Under a framed solar panel, this part joins the frame to its tilt bracket and holds two lamps. Positions are from the frame's low end and centreline. The side rails stand 491.2 mm apart. Their undersides have M6 nut slots at ±252.8 mm, and the laminate lies 32.7 mm above those undersides; 6 mm cables must pass beneath it. The bracket's four M8 bolts come from below at 448 and 572 mm, ±32 mm. Each lamp has four M5 screws from below, at 460 and 550 mm, 73.5 and 236.5 mm to its side. Its angled plug, 35.5 mm long and centred at 495 mm, ±155 mm, must pass through with the lamp. A sensor cable passes at 510 mm on the centreline. The battery box ends at 333 mm. Wind and weight together press with 520 N. Outdoors, 600 a year.

The load comes in at the rails and leaves at bolts 32 mm from the middle: 260 N x 0.221 m = 57 N·m. A flat sheet would stand that but sag. I fold a 26 mm rim up along both long edges of 3.04 mm S235 sheet, which makes it about 40 times stiffer and brings the stress to about 50 MPa. The rims end almost 10 mm below the laminate, so cables pass over them.

The floor fits between the rails, and ears reach under them for six M6 screws. It runs from 345 to 615 mm, clear of the battery box.

All bolts come from below, where the top is out of reach, so clinch nuts are pressed in: four M8 and eight M5. Common steel clinch nuts need sheet no harder than about HRB 80, and S355 can reach 90: they may not grip, and then spin where nobody can hold them. So the sheet is S235, which stays at about HRB 80 or below; at about 50 MPa, against a yield strength of 235, it is strong enough, and just as stiff. Two 42 mm holes let the lamps' plugs through, and a 12 mm hole takes the cable's grommet. The sheet is laser cut, folded, then galvanised with the nut holes masked.

CAD program (OpenSCAD, mm):

```openscad
// Carrier.

$fn = 96;
eps = 0.1;

SHEET = 3.04;  // S235: clinch nuts may not grip in harder steel
SHEET_R = 3.2;
CLEAR_6 = 6.6;
CLINCH_5 = 6.4;  // hole
CLINCH_8 = 10.5;
SIDES = [-1, 1];
SADDLE_BOLTS = [for (u = [448, 572], s = SIDES) [u, s * 32]];
HEAD_W = 520;
RAIL_W = 14.4;
SLOT_Y = (HEAD_W - RAIL_W) / 2;
CARRIER_U = [345, 615];
CARRIER_RIM = 26;
CARRIER_SCREW_U = [375, 538, 572];
RAIL_SCREWS = [for (u = CARRIER_SCREW_U, s = SIDES) [u, s * SLOT_Y]];
SENSOR_U = 510;
GROMMET_HOLE = 12;
SOCKET_D = 15;
SOCKET_L = 28;
LAMP_W = 150;
LAMP_U = 505;
LAMP_Y = 155;
SOCKET_HOLE = 42;
SOCKET_HOLES = [for (s = SIDES) [LAMP_U - (SOCKET_L - SOCKET_D / 2) / 2, s * LAMP_Y]];  // a lamp comes down with its socket on
LAMP_EAR = 14;
LAMP_SCREWS = [for (a = SIDES, b = SIDES) [a * 45, b * (LAMP_W + LAMP_EAR - 1) / 2]];
LAMP_NUTS = [for (s = SIDES, p = LAMP_SCREWS) [LAMP_U + p.x, s * LAMP_Y + p.y]];

// A flange folded up from the edge of a sheet that lies left of the way from start to end.
module flange(start, end, t, r, height) {
    way = end - start;
    step = 360 / $fn;
    translate([end.x, end.y, 0])
        rotate([90, 0, atan2(way.y, way.x) - 90])
            linear_extrude(height = norm(way))
                polygon(concat(
                    [[-eps, 0]],
                    [for (a = [0 : step : 90]) [(r + t) * sin(a), (r + t) * (1 - cos(a))]],
                    [[r + t, height], [r, height]],
                    [for (a = [90 : -step : 0]) [r * sin(a), r + t - r * cos(a)]],
                    [[-eps, t]]
                ));
}

// A flat piece from its outline and a list of [diameter, centres].
module plate(t, holes = []) {
    linear_extrude(height = t)
        difference() {
            children();
            for (h = holes, p = h[1])
                translate(p) circle(d = h[0]);
        }
}

// A sheet between the side rails, with ears that reach under them.
module under_rails(u, ears_from, ears_to) {
    translate([(ears_from + ears_to) / 2, 0])
        offset(r = 4) offset(delta = -4)
            square([ears_to - ears_from, HEAD_W], center = true);
    translate([(u[0] + u[1]) / 2, 0])
        square([u[1] - u[0], HEAD_W - 2 * RAIL_W - 4], center = true);
}

low = CARRIER_U[0] + SHEET + SHEET_R;
high = CARRIER_U[1] - SHEET - SHEET_R;
y = HEAD_W / 2 - RAIL_W - 2;

union() {
    plate(SHEET, [
        [CLEAR_6, RAIL_SCREWS],
        [CLINCH_8, SADDLE_BOLTS],
        [CLINCH_5, LAMP_NUTS],
        [GROMMET_HOLE, [[SENSOR_U, 0]]],
        [SOCKET_HOLE, SOCKET_HOLES]
    ])
        under_rails([low, high], low + 8, high - 8);
    flange([high, -y], [high, y], SHEET, SHEET_R, CARRIER_RIM);
    flange([low, y], [low, -y], SHEET, SHEET_R, CARRIER_RIM);
}
```
